This plate is the floor of a 250 g quadcopter, and everything bolts to it. Datum: its top face, midway between the motors; x right, y forward, in mm. M2 screws pass up through it at:

- arms (±7.8, ±3) and (±19.2, ±11.9)
- board stack: 20 and 25.5 squares about the datum
- transmitter: the same two squares about y -36.3
- tail posts (±9.9, -57); camera cage (±12.3, 47)

Side-cover pegs, 1.8 in diameter, drop in at (±14.3, 0) and (±11.6, 23.5). The ground is 4 below the top face. The lens barrel dips 0.3 below that face from y 46 forward, and sways 0.7. Tilted up, the camera's body dips 0.1 near y 42. A capacitor, 8 in diameter and 16 long, lies crosswise at (-1.3, 21.6), 0.2 above the face; its tie at (0, 21.6) dips 0.5. In a crash an outer arm screw pulls its head up with 424 N, while the arm's inner end presses down with 324 N. Outdoor use, 1,000 a year. Keep it light.

The plate carries point loads at small screws and has only 4 mm above the ground, so it is 2 mm aluminium 7075-T6. Under an M2 button head, 424 N on 5.8 mm² is 73 MPa, far below yield. Bending is much harder on it: across the plate at the side peg hole, 11.2 mm in from the outer arm screw, 424 N gives 4,750 N mm. On 17 mm of metal, 2 mm thick, that is about 420 MPa against a yield of about 500, so the plate holds with little to spare and must not be thinner there. With a 1.2 mm head the lowest point is still 0.8 mm off the ground.

It is routed from sheet, so all inside corners are rounded. The outline is 113 mm long and spreads to about 48 mm only where the arms are clamped. Three windows take out metal between the screw groups.

Two reliefs, 1.2 mm deep, leave a 0.8 mm floor. The front one gives the lens barrel 0.9 mm of air at rest, more than its 0.7 mm sway. The other clears the capacitor's tie by 0.7 mm. The 20 mm stack holes are countersunk from below so those heads lie flush. Peg holes are 2.2 mm, loose enough for the covers to drop in.

CAD program (CadQuery, mm):

```python
"""Bottom plate. z = 0 is its underside; the brief's datum, the top face, is at z = 2."""

import math
import cadquery as cq

ROTORS = [("front right", 1, 1, -1, 168), ("rear right", 1, -1, 1, -45), ("rear left", -1, -1, -1, -13), ("front left", -1, 1, 1, 11)]
PLATE_T = 2
M2_CLEAR = 2.2
SINK_D = 4.5
STACK, STACK_WIDE = 20, 25.5
ARM_SCREWS = [(7.8, 3), (19.2, 11.9)]
TAIL_X, TAIL_Y = 9.9, -57
CAGE_X = 12.3
CAGE_FOOT_SCREW = 47
VTX_Y = -36.3
COVER_PEGS = [(14.3, 0), (11.6, 23.5)]
PEG_HOLE = 2.2
BOTTOM_HALF = [(7, 53, 1), (9.3, 50, 1.2), (14.6, 50, 1.5), (14.6, 40, 3), (12.6, 37, 4), (12.6, 30, 4), (14, 27.5, 3), (16.4, 17.5, 3),
               (20.6, 17.9, 2.5), (25.4, 11.7, 3), (17.2, 5.3, 8), (17.2, -5.3, 8), (25.4, -11.7, 3), (20.6, -17.9, 2.5), (15.3, -17, 1.5), (15.3, -26, 3),
               (12.5, -30, 4), (12.5, -43, 4), (15.3, -46, 3), (15.3, -52, 3), (12.9, -55, 3), (12.9, -60, 2.8), (7.5, -60, 2), (5.5, -58.5, 2)]
BOTTOM_WINDOWS = [[(8, 39.5, 1.5), (8, 29, 1.5)], [(6, 14.5, 1.5), (6, 8, 3), (4, 5, 3), (4, -5, 3), (6, -8, 3), (6, -16.5, 1.5)],
                  [(7, -21, 1.5), (7, -28.5, 3), (9.3, -31, 3), (9.3, -41.5, 3), (7, -44, 3), (6, -54.5, 1.5)]]
BOTTOM_POCKETS, BOTTOM_POCKET_H = [[(5.2, 56, 1.6), (5.2, 47.4, 1), (9.7, 47.4, 1.6), (9.7, 34, 1.6)], [(9.6, 27, 1.6), (9.6, 16.5, 1.6)]], 1.2


def outline(corners, z=0):
    """A closed wire at height z from corners (x, y, radius)."""
    ends = []
    for k, (x, y, r) in enumerate(corners):
        p = cq.Vector(x, y)
        a, b = ((cq.Vector(*corners[n % len(corners)][:2]) - p).normalized() for n in (k - 1, k + 1))
        half = a.getAngle(b) / 2
        run = r / math.tan(half)
        ends.append((p + a * run, p + (a + b).normalized() * (r / math.sin(half) - r), p + b * run))
    wire = cq.Workplane("XY", origin=(0, 0, z)).moveTo(ends[-1][2].x, ends[-1][2].y)
    for start, crown, end in ends:
        wire = wire.lineTo(start.x, start.y).threePointArc((crown.x, crown.y), (end.x, end.y))
    return wire.close()


def left(corners):
    return [(-x, y, r) for x, y, r in reversed(corners)]


def both_sides(corners):
    return corners + left(corners)


def pair(x, y):
    return [(x, y), (-x, y)]


def square(pitch, y=0):
    return [(sx * pitch / 2, y + sy * pitch / 2) for sx in (1, -1) for sy in (1, -1)]


ARM_HOLES = [(side * x, end * y) for _, side, end, _, _ in ROTORS for x, y in ARM_SCREWS]

plate = outline(both_sides(BOTTOM_HALF)).extrude(PLATE_T)
for window in BOTTOM_WINDOWS:
    plate = plate.cut(outline(both_sides(window)).extrude(PLATE_T))
for pocket in BOTTOM_POCKETS:
    plate = plate.cut(outline(both_sides(pocket), PLATE_T).extrude(-BOTTOM_POCKET_H))

screw_holes = (
    cq.Workplane("XY")
    .pushPoints([*ARM_HOLES, *square(STACK_WIDE), *square(STACK, VTX_Y), *square(STACK_WIDE, VTX_Y), *pair(TAIL_X, TAIL_Y), *pair(CAGE_X, CAGE_FOOT_SCREW)])
    .circle(M2_CLEAR / 2)
    .extrude(PLATE_T)
)
peg_holes = (
    cq.Workplane("XY")
    .pushPoints([at for peg in COVER_PEGS for at in pair(*peg)])
    .circle(PEG_HOLE / 2)
    .extrude(PLATE_T)
)
plate = plate.cut(screw_holes).cut(peg_holes)

plate = (
    plate.faces("<Z")
    .workplane(origin=(0, 0, 0))
    .pushPoints(square(STACK))
    .cskHole(M2_CLEAR, SINK_D, 90)
)

result = plate
```
